Design the piece that carries both rear motors of a small quadcopter and is held by a single M2 screw, which is the datum (x across, y rearward). The motor axes stand at x = ±50.5 mm, y = 38.7 mm, each with two M2 screws on a 9 mm circle, one ahead of the other, and a 5 mm opening for the shaft clip; the seat is a plastic channel 2 mm deep and 20 mm wide across x, shaped to the piece and covered by a flat cell holder, and within it nothing may come ahead of y = −4 mm, where a board screw sits. With 0.7 N of lift on each motor the axes may lean 0.5°, and the craft must stay light; yearly need, 1,000.

The motors stand well behind the screw, so the piece becomes a V with its limbs swept back 44°. Making it in one piece carries the bending from one limb to the other and needs only the one screw.

It is routed from 2 mm aluminium 7075-T6 sheet, which fills the channel's depth. The limbs are 4.2 mm wide. Where they reach that width, 44 mm from the motor, full thrust gives 0.7 × 44 / 2.8 = 11 MPa. Over the 56 mm from the seat's edge, the motor leans about 0.3°.

The root's front edge is straight and lies 2.9 mm ahead of the screw. It bears along the channel, so the V can turn no further than the play there, and it clears the board screw. Behind the screw an arc of 25 mm radius joins the limbs. It leaves 5.5 mm of root at the hole and widens it towards the seat's edges.

The motor pads are turned so that their screws lie fore and aft.

CAD program (FreeCAD, mm):

```python
"""Rear arm."""

import FreeCAD as App
import Part
from FreeCAD import Vector
from math import acos, cos, radians, sin, sqrt, tan

motor_pcd = 9  # 1202.5 motor, two M2 on this circle
m2_hole = 2.1
arm_t, arm_w = 2, 4.2
rear_span, rear_motor_y, sweep_angle = 101, 59.5, 44
shaft_hole, hub_d, ear_d, ear_angle = 5, 8.7, 4.7, 45
flank_angle, flank_r, neck_r, waist_r = 18, 28, 10, 3
pad_l = 14
rear_y, root_w, crotch_r = 20.8, 5.8, 25


def line(start, end):
    return Part.LineSegment(start, end).toShape()


def arc(center, start, end):
    """The shorter arc about center from start to end."""
    middle = (start - center) + (end - center)
    middle.normalize()
    return Part.Arc(start, center + middle * (start - center).Length, end).toShape()


def toward(start, end, distance):
    """The point at a distance from start on the way to end."""
    direction = end - start
    direction.normalize()
    return start + direction * distance


def motor_screws():
    x, y = motor_pcd / 2 * cos(radians(ear_angle)), motor_pcd / 2 * sin(radians(ear_angle))
    return [Vector(-x, y, 0), Vector(x, -y, 0)]


def motor_pad():
    """A motor pad about its shaft, with a stub of the shank toward -x."""
    inner, outer = motor_screws()
    shaft = Vector(0, 0, 0)
    hub_r, ear_r = hub_d / 2, ear_d / 2
    a = radians(flank_angle)
    touch = outer + Vector(-sin(a), -cos(a), 0) * ear_r
    heel = Vector(touch.x + (touch.y + arm_w / 2) / tan(a), -arm_w / 2, 0)

    # heel, between the shank and the flank
    setback = flank_r * tan(a / 2)
    heel_start = heel - Vector(setback, 0, 0)
    heel_end = heel + Vector(cos(a), -sin(a), 0) * setback
    heel_center = heel_start - Vector(0, flank_r, 0)

    # neck, between the inner ear and the shank
    neck_y = arm_w / 2 + neck_r
    neck_x = inner.x - sqrt((neck_r + ear_r) ** 2 - (neck_y - inner.y) ** 2)
    neck_center = Vector(neck_x, neck_y, 0)
    neck_start = toward(inner, neck_center, ear_r)
    neck_end = Vector(neck_x, arm_w / 2, 0)

    # waists, between the hub and each ear
    to_hub, to_ear, to_screw = hub_r + waist_r, ear_r + waist_r, motor_pcd / 2
    b = acos((to_hub**2 + to_screw**2 - to_ear**2) / (2 * to_hub * to_screw))
    outer_a = radians(-ear_angle) + b
    inner_a = radians(180 - ear_angle) - b
    outer_waist = Vector(cos(outer_a), sin(outer_a), 0) * to_hub
    inner_waist = Vector(cos(inner_a), sin(inner_a), 0) * to_hub
    outer_ear_end = toward(outer, outer_waist, ear_r)
    hub_start = toward(shaft, outer_waist, hub_r)
    hub_end = toward(shaft, inner_waist, hub_r)
    inner_ear_start = toward(inner, inner_waist, ear_r)

    low, high = Vector(-pad_l, -arm_w / 2, 0), Vector(-pad_l, arm_w / 2, 0)
    outline = Part.Wire([
        line(low, heel_start),
        arc(heel_center, heel_start, heel_end),
        line(heel_end, touch),
        arc(outer, touch, outer_ear_end),
        arc(outer_waist, outer_ear_end, hub_start),
        arc(shaft, hub_start, hub_end),
        arc(inner_waist, hub_end, inner_ear_start),
        arc(inner, inner_ear_start, neck_start),
        arc(neck_center, neck_start, neck_end),
        line(neck_end, high),
        line(high, low),
    ])
    pad = Part.Face(outline).extrude(Vector(0, 0, arm_t))
    pad = pad.cut(Part.makeCylinder(shaft_hole / 2, arm_t))
    for screw in (inner, outer):
        pad = pad.cut(Part.makeCylinder(m2_hole / 2, arm_t, screw))
    return pad


def rear_shank():
    """The V about its screw: a straight root in front, one arc behind."""
    a = radians(sweep_angle)
    along, across = Vector(cos(a), sin(a), 0), Vector(-sin(a), cos(a), 0) * (arm_w / 2)
    end = Vector(rear_span / 2, rear_motor_y - rear_y, 0) - along * (pad_l - 1)
    inner, outer = end + across, end - across
    crotch = Vector(0, inner.y - inner.x * tan(a), 0)
    corner = Vector(outer.x - (outer.y + root_w / 2) / tan(a), -root_w / 2, 0)
    crotch_center = crotch + Vector(0, crotch_r / cos(a), 0)
    bend = crotch_center + Vector(sin(a), -cos(a), 0) * crotch_r
    right = [corner, outer, inner, bend]
    left = [Vector(-p.x, p.y, 0) for p in reversed(right)]
    points = left + right
    edges = [line(p, q) for p, q in zip(points, points[1:])]
    edges.append(arc(crotch_center, bend, left[0]))
    shank = Part.Face(Part.Wire(edges)).extrude(Vector(0, 0, arm_t))
    return shank.cut(Part.makeCylinder(m2_hole / 2, arm_t))


pad, shank = motor_pad(), rear_shank()
origin, up = Vector(0, 0, 0), Vector(0, 0, 1)
right_pad = pad.mirror(origin, Vector(0, 1, 0)).rotated(origin, up, sweep_angle)
right_pad = right_pad.translated(Vector(rear_span / 2, rear_motor_y - rear_y, 0))
left_pad = pad.rotated(origin, up, 180 - sweep_angle)
left_pad = left_pad.translated(Vector(-rear_span / 2, rear_motor_y - rear_y, 0))
arm = shank.multiFuse([right_pad, left_pad]).removeSplitter()

result = arm
Part.show(result)
```
